On a four-side moulder, the motors of the top and bottom cutters slide down an upright steel plate, 20 mm thick, to tension their flat belts; this part holds the M10 bolt that pushes each motor. The motor's foot lies flat on the plate's face, with its upper edge 10 or 40 mm below the plate's top edge, and the bolt must press on it 6.5 mm out from that face, parallel to the plate, over 12 mm of adjustment, and be locked by a nut. The belt's pull is taken as 600 N, three times the 200 N that drives a 4 kW head, and 720 pieces are needed a year.

The bolt's line lies beside the plate, so something has to reach out from the plate's top edge over the motor's foot. A 40 mm length sawn from 30 × 12 mm S235 flat bar does that without any tooling, and it can be welded to the steel plate.

Of its length, 15 mm lies on the plate. That leaves 5 mm of the edge bare, as room for a weld. On the other side the block runs 18.5 mm past the bolt's axis, so the lock nut, 9.2 mm from axis to corner, has a full seat.

The M10 thread goes through all 12 mm, 1.2 times its diameter. It is tapped after welding, so heat can't pull it out of line. The load is small: 600 N × 6.5 mm = 3.9 N m, and on a 30 × 12 mm section (720 mm³) that is about 5 MPa.

The weld is the weaker place, because the bolt's push lifts the block off the plate. A 5 mm fillet across the block's end alone would lie 21.5 mm from the bolt: 600 N × 21.5 mm = 12.9 N m, which on its throat of 3.5 × 30 mm (61 mm³) is about 210 MPa, opening the root. So the block is also welded along both 15 mm sides. Those two fillets by themselves (262 mm³) take 600 N × 14 mm = 8.4 N m at 32 MPa, plus 6 MPa of straight pull. No weld goes under the block on the plate's face, where the bolt passes 1.5 mm away.

The model, in build123d:

```python
"""Jack block. Origin under its bolt."""

from build123d import *

ADD, CUT = Mode.ADD, Mode.SUBTRACT
UP = (0, 0, 1)
RIGHT = (1, 0, 0)
AFT = (0, 1, 0)


def about(middle, size):
    return middle - size / 2, middle + size / 2


MOTOR_PLATE_T = 20
JACK_BLOCK = (40, 30, 12)
JACK_BOLT_D = 10
JACK_BOLT_OFF = 6.5


def across(axis, at):
    """The sketch plane square to an axis: y and z across X, x and z across Y, x and y across Z."""
    return {"X": Plane.YZ.offset(at), "Y": Plane.XZ.offset(-at), "Z": Plane.XY.offset(at)}[axis]


def pushed(sketch, axis, span, mode):
    extrude(sketch, span[1] - span[0], dir={"X": RIGHT, "Y": AFT, "Z": UP}[axis], mode=mode)


def block(xs, ys, zs, mode=ADD):
    with Locations((sum(xs) / 2, sum(ys) / 2, sum(zs) / 2)):
        Box(abs(xs[1] - xs[0]), abs(ys[1] - ys[0]), abs(zs[1] - zs[0]), mode=mode)


def boss(d, axis, span, *centres, mode=ADD):
    with BuildSketch(across(axis, span[0])) as sketch:
        with Locations(*map(tuple, centres or [(0, 0)])):
            Circle(d / 2)
    pushed(sketch.sketch, axis, span, mode)


def bore(d, axis, span, *centres):
    boss(d, axis, span, *centres, mode=CUT)


length, width, t = JACK_BLOCK
with BuildPart() as part:
    block((JACK_BOLT_OFF + MOTOR_PLATE_T - 5 - length, JACK_BOLT_OFF + MOTOR_PLATE_T - 5), about(0, width), (0, t))
    bore(JACK_BOLT_D, "Z", (0, t))

result = part.part
```
